- Last gear of a toy robot's wheel drive. It must turn the axle in normal use, at 0.06 N m with peaks of 0.11, and let go at about 0.12 N m when a child forces the wheel.
- Axle: 3 mm steel hexagon, 3.46 mm over corners.
- Datum: the face of a nylon disc fixed on the axle, 13.6 mm across and 2.2 mm thick. The disc's face may be shaped to suit this gear.
- A flange on the axle faces the disc, 10.1 mm away. Between it and the gear sits a coil spring, 5.6 mm outside, 10.1 mm long when free, 4.5 N/mm.
- Driven by a 10-tooth nylon pinion, module 0.5, 20 degrees, shift +0.4, 11 mm away. It reaches 3.2 mm from the datum towards the flange. The ratio is 3.4.
- 74 rpm, greased; 200,000 a year.

The gear itself is the moving half of a slipping clutch. It runs free on the hexagon's corners in a 3.54 mm bore, and reaches the axle only through the disc.

Thirty-four teeth, shifted -0.4, suit the pinion and distance. The 3 mm width also sets the spring: it is squeezed by 3 mm and pushes 13.5 N.

Six radial teeth, 0.8 mm high with 40 degree flanks, stand on the face towards the disc. To slip they must climb out, which raises the spring to 17 N. At a friction of 0.2 that takes 17 x tan 51° x 4.9 mm = 0.10 N m, and drag at the spring adds a little, 17 x 0.2 x 2.45 mm = 0.01 N m. The sum of 0.11 N m is well over the 0.06 of normal driving, but only level with the peaks, so as drawn the clutch may slip when the robot drives hard. The flanks, and the disc's grooves with them, must be steepened to 42 degrees: 17 x tan 53° x 4.9 mm = 0.11 N m, and 0.12 with the drag. Smooth faces at the same push would slip at a fraction of this. The result depends on the grease, so it needs a test.

Acetal slides well on the nylon pinion and disc. One moulding gives gear teeth and clutch teeth together.

The model, in CadQuery:

```python
"""Output gear. z runs along the axle from the flange to the disc; the datum, the disc's face, is at z = 25.4."""

import math
import cadquery as cq

MODULE, SHIFT, BACKLASH = 0.5, 0.4, 0.1
STAGES = ((8, 28), (10, 32), (10, 32), (10, 34))  # teeth, from the motor to the axle
OUTPUT_Z = (22.4, 25.4)
CLUTCH_TEETH = 6
CLUTCH_TOOTH = 0.8
CLUTCH_FLANK, CLUTCH_LAND, OUTPUT_BORE = 40, 0.7, 3.54


def tan(angle):
    return math.tan(math.radians(angle))


def polar(r, angle):
    return r * math.cos(math.radians(angle)), r * math.sin(math.radians(angle))


def toothed(count, shift, span):
    """An involute spur gear of 20 degrees, with a tooth on x."""
    pitch = MODULE * count / 2
    base, root, tip = pitch * math.cos(math.radians(20)), pitch + MODULE * (shift - 1.25), pitch + MODULE * (shift + 1)
    thick = MODULE * (math.pi / 2 + 2 * shift * tan(20)) - BACKLASH / 2
    involute = lambda r: math.sqrt(max((r / base) ** 2 - 1, 0)) - math.acos(min(base / r, 1))
    flank = lambda r: math.degrees(thick / 2 / pitch + involute(pitch) - involute(r))
    middle = (base + tip) / 2

    profile = cq.Workplane("XY", origin=(0, 0, span[0])).moveTo(*polar(root, -flank(base)))
    for k in range(count):
        a = k * 360 / count
        if k > 0:
            profile = profile.lineTo(*polar(root, a - flank(base)))
        profile = (
            profile.lineTo(*polar(base, a - flank(base)))
            .threePointArc(polar(middle, a - flank(middle)), polar(tip, a - flank(tip)))
            .lineTo(*polar(tip, a + flank(tip)))
            .threePointArc(polar(middle, a + flank(middle)), polar(base, a + flank(base)))
            .lineTo(*polar(root, a + flank(base)))
        )
    return profile.close().extrude(span[1] - span[0])


def bore(z0, z1, d):
    """A through hole with a lead-in at each end."""
    c, r = 0.2, d / 2
    return (
        cq.Workplane("XZ")
        .polyline([(0, z0), (r + c, z0), (r, z0 + c), (r, z1 - c), (r + c, z1), (0, z1)])
        .close()
        .revolve(360, (0, 0, 0), (0, 1, 0))
    )


def clutch_tooth():
    """A radial tooth with sloping flanks, packed with silicone grease, which rides out of its groove at about 0.11 N m when a wheel is forced."""
    land = CLUTCH_LAND / 2
    root = land + CLUTCH_TOOTH / tan(CLUTCH_FLANK)
    return (
        cq.Workplane("YZ", origin=(3.8, 0, OUTPUT_Z[1]))
        .polyline([(-root, 0), (root, 0), (land, CLUTCH_TOOTH), (-land, CLUTCH_TOOTH)])
        .close()
        .extrude(2.2)
    )


gear = toothed(STAGES[3][1], -SHIFT, OUTPUT_Z)
for k in range(CLUTCH_TEETH):
    gear = gear.union(clutch_tooth().rotate((0, 0, 0), (0, 0, 1), k * 360 / CLUTCH_TEETH))
gear = gear.cut(bore(*OUTPUT_Z, OUTPUT_BORE))  # free on the axle's corners

result = gear
```
